- Outer cover of a toy robot's wheel; it hides the web and closes the wheel's face.
- Datum: floor of the round recess in the wheel, on the wheel's axis.
- Recess: 47.2 mm across and 1.4 mm deep to the rim's edge.
- Holes in the recess floor: three, 2.5 mm across, on a radius of 18 mm at 30, 150 and 270 degrees. The web there is 1.7 mm thick and open behind.
- The wheel turns at 56 rpm, so the disc sees no load from driving. It does see floor knocks, drops and fingernails. Anything a child can grip will be pulled with 90 N, so it should offer no grip.
- Outward there is free room.
- Two on each toy, 200,000 a year.

The safest cover is one that can't be gripped. The disc is 47 mm across, so only 0.1 mm is open all round, and its 1.4 mm edge ends level with the wheel's rim.

From there the face rises by 1 mm to the middle. The shallow dome stiffens it and hides the slight warp that a flat moulding would show. The underside follows the dome, so the wall stays near 1.4 mm. Only a flat ring, 2 mm wide at the edge, rests on the recess floor, so the disc can't rock on its middle.

Three pegs, 2.3 mm thick, reach 2.2 mm down through the web. They place the disc and give the adhesive a hold across the web as well as at the rim. ABS suits both the bond and the visible face. It moulds in a plain two-part tool, with the gate on the edge that the recess hides.

CAD program (OpenSCAD, mm):

```openscad
// Wheel disc. z runs outward on the wheel's axis; the recess floor lies at z = 13.2.

$fn = 192;

WHEEL_W = 14.6;
DISC_R = 23.5;
DISC_T = 1.4;
DISC_DOME = 1;
DISC_PEG_R = 18;

DISC_Z = WHEEL_W - DISC_T;
DISC_PEGS = [for (k = [0:2]) let (a = 30 + 120 * k) [DISC_PEG_R * cos(a), DISC_PEG_R * sin(a)]];

// Arc that leaves the axis level at z = top and falls by drop at radius r.
function dome(r, top, drop, steps = 24) =
    let (R = (r * r + drop * drop) / (2 * drop))
    [for (i = [0:steps]) let (x = r * i / steps) [x, top - R + sqrt(R * R - x * x)]];

function reversed(points) = [for (i = [len(points) - 1:-1:0]) points[i]];

// Round bosses, d across, from z = 0 up.
module posts(places, d, length) {
    for (p = places)
        translate(p) cylinder(d = d, h = length);
}

union() {
    rotate_extrude()
        polygon(concat(
            dome(DISC_R, WHEEL_W + DISC_DOME, DISC_DOME),
            [[DISC_R, DISC_Z], [DISC_R - 2, DISC_Z]],
            reversed(dome(DISC_R - 2.5, DISC_Z + DISC_DOME, DISC_DOME - 0.2))
        ));
    translate([0, 0, DISC_Z + 0.8 - 3])
        posts(DISC_PEGS, 2.3, 3);
}
```
